The wire feeder on a welding robot sits in an open box. It needs a lid that keeps out spatter and lets the operator see the feed rolls. Heights count from the box's underside.

- Box: two end walls, outer faces 328 mm apart, 188 mm high and 176 mm wide.
- Along its sides run two low lips, outer faces 190 mm apart. Looking forward, the left one is 32 mm high and the right one 72 mm.
- Each lip has three M4 nuts, 130 mm apart, 10 mm below its upper edge. The middle one is halfway along.
- The rolls are seen from above through an opening of at least 80 by 80 mm, its middle 12 mm forward of the box's centre and 3 mm to the right. A clear pane is glued inside.
- It comes off whenever the rolls are changed.
- 200 a year.

One sheet bent to a U covers top and both sides. The box's own ends close the rest, but for slots of 7.5 mm beside them. I laser-cut it from 2 mm DC01, which bends cleanly, and make two bends of 8 mm inner radius.

Inside it measures 191 mm, 1 mm more than the lips measure across. At 190 mm it would have no play for paint or for the bends' tolerance, and would scrape or bind whenever the rolls are changed. The screws draw the sides in. It is 334 mm long, so it overhangs each end wall by 3 mm and sheds what falls on it past the slots. The top clears the end walls by 4 mm. Spatter that flies straight at an end would still get in through these gaps. After painting, silicone sponge strips 10 mm wide are therefore glued inside the hood with silicone adhesive, flush with its ends: 9 mm thick on the sides and 6 mm under the top, so that the end walls squeeze them by 1.5 and 2 mm. They seal as far down as the hood reaches. Below it the slots stay open, 8 mm high on the left and 48 mm on the right. I ask the box's designer to have pieces of the 9 mm strip glued into the box's corners there, two of them 8 mm long and two 48 mm; without them spatter still gets in.

Each side overlaps its lip by 24 mm. That makes one side 186 mm high and the other 146 mm. The short side is bent first: it then stands up beside the press brake's ram during the second bend, where a taller one could hit it.

Six 4.5 mm holes match the nuts in the lips, so the hood lifts off upward once the screws are out. The window is 84 by 90 mm, with rounded corners, and leaves a rim for gluing the pane.

CAD program (OpenSCAD, mm):

```openscad
// Feeder hood. Y points up, with the box's underside at y = 332; x points forward and z to the right. The near side is the left one.

$fn = 96;

CLEAR_4 = 4.5;
BOX_X = [100, 428];
BOX_Y = [332, 526];
BOX_Z = [-130, 64];
HOOD_T = 2;
HOOD_BEND = 8;
HOOD_PLAY = 0.5;  // on each side, between the hood and the box's lip
BOX_LIPS = [BOX_Y[0] + 32, BOX_Y[0] + 72];  // near and far; the hood's far side is shorter, to clear the brake's ram
HOOD_LAP = 24;
BOX_MID_X = (BOX_X[0] + BOX_X[1]) / 2;
HOOD_SCREWS_X = [for (x = [-130, 0, 130]) BOX_MID_X + x];
HOOD_WINDOW = [84, 90];
HOOD_WINDOW_R = 6;
HOOD_WINDOW_AT = [276, -30];

t = HOOD_T;
near = BOX_LIPS[0] - HOOD_LAP;
far = BOX_LIPS[1] - HOOD_LAP;
y1 = BOX_Y[1];
z0 = BOX_Z[0] - HOOD_PLAY;
z1 = BOX_Z[1] + HOOD_PLAY;
eps = 0.01;

// The hood's outline in y and z, inset on all sides but the open one
module outline(inset) {
    r = HOOD_BEND + t;
    hull() {
        for (z = [z0 + r, z1 - r])
            translate([y1 - r, z]) circle(r - inset);
        translate([near - inset, z0 + inset])
            square([r, z1 - z0 - 2 * inset]);
    }
}

// Sheet of thickness t, bent at an inner radius
module folded() {
    translate([BOX_X[0] - 3, 0, 0])
        rotate([90, 0, 90])
            linear_extrude(BOX_X[1] - BOX_X[0] + 6)
                difference() {
                    outline(0);
                    outline(t);
                    // The far side ends higher up
                    translate([near - eps, z1 - t - eps])
                        square([far - near + eps, t + 2 * eps]);
                }
}

module window() {
    translate([HOOD_WINDOW_AT[0], y1 + eps, HOOD_WINDOW_AT[1]])
        rotate([90, 0, 0])
            linear_extrude(t + 2 * eps)
                offset(r = HOOD_WINDOW_R)
                    square([for (s = HOOD_WINDOW) s - 2 * HOOD_WINDOW_R], center = true);
}

module screw_holes(y, z) {
    for (x = HOOD_SCREWS_X)
        translate([x, y, z - eps])
            cylinder(d = CLEAR_4, h = t + 2 * eps);
}

// Sponge strips, glued in after painting, seal the hood's ends against the box
difference() {
    folded();
    window();
    screw_holes(BOX_LIPS[0] - 10, z0);
    screw_holes(BOX_LIPS[1] - 10, z1 - t);
}
```
